- Rises with the waste in a suction bottle and shuts the vacuum port above it, without power.
- Datum: the floor of its tubular guide. The guide's bore is 15.2 mm there and widens to 16.8 mm at 84 mm up.
- The liquid enters the guide by an 8 mm hole in the middle of its flat floor. Two windows in the guide's side begin 60 mm up.
- The port's seat faces down, 64.9 mm above the datum. The float must fall 10 to 20 mm clear of it.
- A silicone pad closes the float's top and meets the seat. It is 14.5 mm across, 2.5 mm thick and weighs about 1.4 g. Its barbed plug, 7.5 mm long and 13.7 mm over the barbs, is pushed into the float.
- The port has to be shut with watery liquid about 34 mm above the datum.
- Round the float the pressure falls 0.093 MPa below that of the air closed inside it.
- Rinsed and steamed at 121 °C for 20 minutes.
- One per product, 1,500 a year.

A hollow cup closed by the pad gives the most lift for its weight. Polypropylene is lighter than water and stands the steam.

- **Length:** 50 mm, on pips 1 mm high. With the pad that leaves 64.9 - 53.5 = 11.4 mm of travel.
- **Wall:** 1 mm. The cup has 2.1 cm³ of plastic and weighs 1.9 g, 3.3 g with the pad. On a section of 1.5 cm² it floats 3.3 / 1.5 = 22 mm deep. When the pad meets the seat, the cup's bottom is 64.9 - 52.5 = 12.4 mm up, so the port shuts with the liquid at 12.4 + 22 = 34 mm. Another 0.5 mm of wall would sink it some 5 mm deeper.
- **Outside:** 13.5 mm at the bottom and 14.5 at the top, about 0.8 mm clear of the guide a side.
- **Bottom:** three pips to stand on, 1.5 mm across and 1 mm high, on a 10 mm circle. They let the liquid in under the whole bottom. A plain flat bottom would cover the hole in the guide's floor. Where it sat tight, the liquid would bear on only 0.50 cm² and have to stand 3.3 g / 0.50 cm² = 6.6 cm deep to lift it, so it would reach the windows at 60 mm with the port still open. The float has 0.85 mm of play a side at the floor, so a pip can slide partly over the hole but not into it.
- **Mouth:** 12.5 mm, so the plug's barbs are squeezed 0.6 mm a side. Under full vacuum the air inside pushes on the pad with 0.093 x 123 mm² = 11.4 N; the plug's hold has to be tested.

It is moulded as an open cup, with draft toward the mouth for the core. The gate is in the middle of the bottom, away from the pad.

The part in build123d (millimetres):

```python
"""Float."""

from build123d import *

FLOAT_D = 14.5
FLOAT_L = 50
PIP_D, PIP_H, PIP_CIRCLE = 1.5, 1, 10


def cut(shape):
    add(shape, mode=Mode.SUBTRACT)


def outline(points):
    """A polygon; a third number rounds that corner."""
    turn = 1 if sum(a[0] * b[1] - a[1] * b[0] for a, b in zip(points, [*points[1:], points[0]])) > 0 else -1
    with BuildSketch() as sketch:
        Polygon(*[p[:2] for p in points[::turn]], align=None)
        for x, y, r in (p for p in points if len(p) == 3):
            fillet(sketch.vertices().sort_by_distance((x, y, 0))[0], r)
    return sketch.face()


def turned(points):
    """A closed outline of (diameter, z), revolved about z."""
    with BuildPart() as p:
        with BuildSketch(Plane.XZ):
            add(outline([(d / 2, *rest) for d, *rest in points]))
        revolve(axis=Axis.Z)
    return p.part


def spindle(points, bore=0, grooves=()):
    with BuildPart() as p:
        add(turned([(bore, points[0][1]), *points, (bore, points[-1][1])]))
        for d, z0, z1 in grooves:
            cut(rod(4 * d, z0, z1, bore=d))
    return p.part


def rod(d, z0, z1, end=None, bore=0):
    return turned([(bore, z0), (d, z0), (end or d, z1), (bore, z1)])


with BuildPart() as p:
    add(spindle([(FLOAT_D - 1, 0, 1), (FLOAT_D, FLOAT_L)]))
    with PolarLocations(PIP_CIRCLE / 2, 3):  # pips, which keep the bottom off the hole in the guide's floor
        add(rod(PIP_D - 0.1, -PIP_H, 0.5, end=PIP_D))
    cut(rod(FLOAT_D - 3, 1, FLOAT_L, end=FLOAT_D - 2))

result = p.part
```
